- Holds two rubber blades behind a scrubbing roller and leads air and water from between them to a suction hose.
- Datum: the floor, and the centre of the blades' arc on the machine's centre line.
- The blades stand at radii 360 (front) and 392 (rear), over 30° either side, with their top edges at 31. M4 bolts clamp both through the frame at 23 up, every 11° from −27.5° to 27.5°.
- Above lies a flat carrier, its underside at 34. Hand screws M5 come down at 150 either side, on radius 376. The suction port is on the centre line at the same radius, with a 25 bore and a seal 2 thick when fitted.
- Load: 20 N on the blades, and up to 7 kPa of suction.
- Cleaners remove it daily. 2,000 a year.

If the blades seal fully, the suction pulls the frame down with about 0.394 × 0.032 × 7,000 = 88 N, more than the 20 N of blade load. So I want a stiff beam that water does not rust, and mould it in glass-filled PA6.

The section is a channel open at the top: a 3 mm floor at height 14 with walls up to 32. Under the floor, 14 × 32 = 448 mm² is left for the air on each side of the port, close to the port's own 490. A dam at each end closes the passage down to 3 above the floor, which leaves 3 × 32 = 96 mm² open there.

Pairs of ribs beside each bolt keep the walls from closing in when the blades are clamped. The bolt holes point along six different radii, so drilling them in a jig is simpler than six sets of slides. Two bosses for M5 inserts rise to the carrier and set the frame's height. Two ribs beside the port rise as high, some 30 behind the line of the bosses, and with them set its pitch.

The model, in build123d:

```python
"""Squeegee frame."""

import math
from build123d import *

THIN_BLEND = 1.2
CLEAR = {3: 3.4, 4: 4.5, 5: 5.5, 6: 6.6}
ARC_Y, ARC_IN, ARC_OUT, ARC_HALF = 262, 360, 392, 30
ARC_MID = (ARC_IN + ARC_OUT) / 2
DAM_AT, DAM_FOOT = ARC_HALF - 0.3, 3
BLADE_BOLT_Z = 23
BLADE_BOLTS = [-27.5 + 11 * k for k in range(6)]
ARM_Z = 34
PORT_GAP = 2
SQUEEGEE_KNOBS = [(x, ARC_Y - math.sqrt(ARC_MID ** 2 - x ** 2)) for x in (-150, 150)]  # the hand screws; y is the machine's, with the arc's centre at ARC_Y
Y = Vector(0, 1, 0)
Z = Vector(0, 0, 1)
SIDES = (1, -1)


def cut(*tools):
    add(list(tools), mode=Mode.SUBTRACT)


def rod(start, way, d, length, end_d=None):
    """A cylinder, or a cone that ends at end_d."""
    plane = Plane(Vector(start), z_dir=way)
    return Solid.make_cone(d / 2, end_d / 2, length, plane) if end_d else Solid.make_cylinder(d / 2, length, plane)


def pilot(start, way, d, depth):
    """The drafted hole for an insert."""
    return rod(start, way, d + 0.011 * depth, depth, d - 0.011 * depth)


def pad(x, y, width, depth, z0, z1, draft=1.0, radius=0.0):
    """A rib, pad or pocket that is width x depth at z0 and narrows toward z1."""
    loss = abs(z1 - z0) * math.tan(math.radians(draft))
    with BuildPart() as part:
        for z, less in ((z0, 0), (z1, loss)):
            with BuildSketch(Plane((x, y, z))):
                if radius:
                    RectangleRounded(width - 2 * less, depth - 2 * less, radius - less)
                else:
                    Rectangle(width - 2 * less, depth - 2 * less)
        loft(ruled=True)
    return part.part


def inside_corners(builder, *levels, longer=0):
    """The sharp inside edges of the piece so far: all, or those that lie level at these heights."""
    sides = {}
    for face in builder.faces():
        for edge in face.edges():
            sides.setdefault(edge, []).append(face)

    def wanted(edge):
        return edge.length > longer and (not levels or any(all(abs((edge @ t).Z - z) < 0.02 for t in (0, 0.5)) for z in levels))

    def hollow(edge, faces):
        first, second = (face.normal_at(edge @ 0.5) for face in faces)
        return first.cross(second).dot(edge % 0.5) < -0.4

    return ShapeList(edge for edge, faces in sides.items() if len(faces) == 2 and wanted(edge) and hollow(edge, faces))


def swept_arc(section, half_angle):
    """A section (radius, z) swept round the squeegee's centre, to both sides of -y."""
    with BuildPart() as part:
        with BuildSketch(Plane.XZ.rotated((0, 0, -90 - half_angle))):
            Polygon(*section, align=None)
        revolve(axis=Axis.Z, revolution_arc=2 * half_angle)
    return part.part


def on_arc(radius, angle, z):
    """A place on the squeegee's arc whose z looks outward."""
    way = (-Y).rotate(Axis.Z, angle)
    return Plane(way * radius + Z * z, x_dir=Z.cross(way), z_dir=way).location


def blade_bolt_holes(radius, depth):
    return [(p.position, -Plane(p).z_dir, CLEAR[4], depth) for p in (on_arc(radius, a, BLADE_BOLT_Z) for a in BLADE_BOLTS)]


def squeegee_moulding():
    bosses = [(x, y - ARC_Y) for x, y in SQUEEGEE_KNOBS]
    with BuildPart() as part:
        add(swept_arc([(ARC_IN, 14), (ARC_OUT, 14), (ARC_OUT - 0.2, 32), (ARC_OUT - 2.8, 32), (ARC_OUT - 3.1, 17), (ARC_IN + 3.1, 17),
                       (ARC_IN + 2.8, 32), (ARC_IN + 0.2, 32)], DAM_AT))
        add([pad(0, -ARC_MID, 2.4, 29, 16, 31).rotate(Axis.Z, a + s * 0.75) for a in BLADE_BOLTS for s in SIDES])
        for s in SIDES:  # end walls, and the dams that close the suction channel down to DAM_FOOT
            add([pad(0, -ARC_MID, 3.4, 31.9, 14, z, 0.6).rotate(Axis.Z, s * DAM_AT) for z in (DAM_FOOT, 32)])
        fillet(inside_corners(part, longer=3).filter_by(lambda edge: edge.bounding_box().min.Z > 16), THIN_BLEND)
        fillet(inside_corners(part, 14, longer=10), THIN_BLEND)
        add([pad(x, -ARC_MID + 1, 2.6, 22, 16, ARM_Z) for x in (-24, 24)])
        add([rod((x, y, 16), Z, 12.4, ARM_Z - 16, 12) for x, y in bosses])
        fillet(inside_corners(part, 17).filter_by(GeomType.CIRCLE), THIN_BLEND)
        cut(*[pilot((x, y, ARM_Z), -Z, 5.86, 16) for x, y in bosses])
        add(rod((0, -ARC_MID, 16), Z, 31.2, ARM_Z - PORT_GAP - 16, 30.8))
        cut(rod((0, -ARC_MID, 14), Z, 25.4, ARM_Z - 14, 24.8))
    return part.part


FRAME_HOLES = blade_bolt_holes(ARC_OUT, ARC_OUT - ARC_IN + 1)
blank = squeegee_moulding()
holes = FRAME_HOLES

with BuildPart() as part:
    add(blank)
    for at, way, d, depth in holes:
        cut(rod(Vector(at) - way, way, d, depth + 1))

result = part.part
```
